- Upward-opening door over the service bay of an unmanned vehicle, lifted by one person.
- Opening: 800 mm long. Seen from the end, the body runs from the hinge line 420 mm down a slope of 35° to a crease, then 163 mm straight down to the fixed panel below.
- The neighbouring skins are 3 mm thick and painted; seams of about 3 mm are wanted.
- Two hinges sit 42 mm from the opening's ends. Each has two M6 threads, 30 mm apart and 22 mm below the hinge line. A hinge holds 20 N m when open.
- A quarter-turn latch with an M22 neck goes in the upright part, 550 mm behind the opening's front end and 88 mm above the door's lower edge.
- Two rubber strips support the slope from inside.
- Rain and dust; 12 a year.

One folded sheet does the whole job. The crease that the body's shape demands is also the door's stiffener, so no inner frame is needed, and the rubber strips carry the sloping part when someone leans on it.

Aluminium 5052-H32, 3.04 mm thick, lines up with the skins beside it and bends without cracking at an inside radius of 4 mm. The door weighs about 3.7 kg; in steel of the same thickness it would be 11. Its centre of mass lies about 0.28 m from the hinge line, so holding it open, latch included, takes about 12 N m at most, well within the hinges.

The sheet is 794 mm long, 3 mm short of the opening at each end. Four 6.6 mm holes take the hinge screws with some room to line up the seams, and one 22.5 mm hole takes the latch. Laser cutting and a single bend suit twelve a year, with no tool to pay for.

CAD program (CadQuery, mm):

```python
"""Left door, closed, in its place on the vehicle.

x runs to the vehicle's left, y to its rear, z up; the origin is on the ground midway between the axles.
The opening's front end is at y = -370, the hinge line at x = 434 and z = 1060, the door's lower edge at z = 660.
"""

from math import atan2, tan
import cadquery as cq

SKIN = 3.04
SEAM = 3
CLEAR = {6: 6.6, 22: 22.5}
DECK_Z = 1170
DECK_X = 275
SIDE_X = 780
WAIST_Z = 820
DOOR_Z = 660
BAY_FRONT, BAY_REAR = -370, 430
DOOR_HINGE_S = 192
SKIN_BEND = 4

SHOULDER = cq.Plane(
    origin=(DECK_X, 0, DECK_Z),
    xDir=(SIDE_X - DECK_X, 0, WAIST_Z - DECK_Z),
    normal=(DECK_Z - WAIST_Z, 0, SIDE_X - DECK_X),
)  # x down the slope
DOOR_HINGES = [(DOOR_HINGE_S + SEAM / 2, y) for y in (BAY_FRONT + 42, BAY_REAR - 42)]
HINGE_HOLES = [(44 / 2, -30 / 2), (44 / 2, 30 / 2)]  # the row on the door's side of the seam
HINGE_SCREWS = [(x + dx, y + dy) for x, y in DOOR_HINGES for dx, dy in HINGE_HOLES]
DOOR_LATCH = (SIDE_X, 180, 748)

top = SHOULDER.toWorldCoords((DOOR_HINGE_S + SEAM, 0, 0))
top_inside = SHOULDER.toWorldCoords((DOOR_HINGE_S + SEAM, 0, -SKIN))
bend = atan2(SIDE_X - DECK_X, DECK_Z - WAIST_Z)
inside_x = SIDE_X - SKIN
inside_z = WAIST_Z - SKIN * tan(bend / 2)
middle_y = (BAY_FRONT + BAY_REAR) / 2

# Bent sheet
sheet = (
    cq.Workplane("XZ", origin=(0, BAY_REAR - SEAM, 0))
    .polyline([
        (top.x, top.z),
        (SIDE_X, WAIST_Z),
        (SIDE_X, DOOR_Z),
        (inside_x, DOOR_Z),
        (inside_x, inside_z),
        (top_inside.x, top_inside.z),
    ])
    .close()
    .extrude(BAY_REAR - BAY_FRONT - 2 * SEAM)
    .edges(cq.selectors.NearestToPointSelector((inside_x, middle_y, inside_z)))
    .fillet(SKIN_BEND)
    .edges(cq.selectors.NearestToPointSelector((SIDE_X, middle_y, WAIST_Z)))
    .fillet(SKIN_BEND + SKIN)
)

# Holes for the hinges' screws and the latch
sheet = (
    sheet.copyWorkplane(cq.Workplane(SHOULDER))
    .pushPoints(HINGE_SCREWS)
    .hole(CLEAR[6], 2 * SKIN)
    .copyWorkplane(cq.Workplane("YZ", origin=DOOR_LATCH))
    .pushPoints([(0, 0)])
    .hole(CLEAR[22], 2 * SKIN)
)

result = sheet
```
